On a fixed 20 mm axle, between the rail that holds it and the roller's bearing, sits a part with two duties: it keeps the bearing's inner ring in place, and it keeps dirt out of the hub. From the rail's face, the turning hub begins at 6 mm, 54 mm across with a 47 mm bore. In that bore a circlip lies from 10.2 to 12 mm, and its lugs reach in to 19 mm from the axis. The inner ring, 28.6 mm across, begins at 12 mm. When the vehicle brakes, a 500 kg pallet may push one roller along its axle with 850 N. A vehicle has seven such places, which makes 420 parts a year.

The part stands still, so it may touch the inner ring but must clear hub and circlip. That gives a stepped ring. A sleeve 26 mm across runs the full 12 mm from rail to inner ring. It stays within the ring's 28.6 mm and passes 6 mm inside the circlip's lugs. Its end face of 210 mm² takes the 850 N at 4 MPa.

Next to the rail, a flange of 50 mm covers the hub's 47 mm mouth. It is 4.5 mm thick and so leaves 1.5 mm to the turning face, a narrow gap for dirt to pass. The bearing's own seal does the rest.

The bore is 20.2 mm, to slip over the axle by hand. With such low stress aluminium 6061 is enough, and it turns fast. The part comes off the bar in one chucking and is then faced to length, the only size that matters.

CAD program (FreeCAD, mm):

```python
"""Drive cap."""

import FreeCAD as App
import Part
from FreeCAD import Vector

RING_EDGE = 4.15
RING_SLOT = 1.85
CAP_L = 6
DRIVE_CAP_L = CAP_L + RING_EDGE + RING_SLOT
DRIVE_CAP = [
    (10.1, 0),
    (25, 0),
    (25, CAP_L - 1.5 - 0.3),
    (25 - 0.3, CAP_L - 1.5),
    (13, CAP_L - 1.5),
    (13, DRIVE_CAP_L),
    (10.1, DRIVE_CAP_L),
]


def turned(section):
    points = [Vector(x, 0, z) for x, z in section]
    half = Part.Face(Part.makePolygon(points + points[:1]))
    return half.revolve(Vector(0, 0, 0), Vector(0, 0, 1), 360)


result = turned(DRIVE_CAP)
Part.show(result)
```
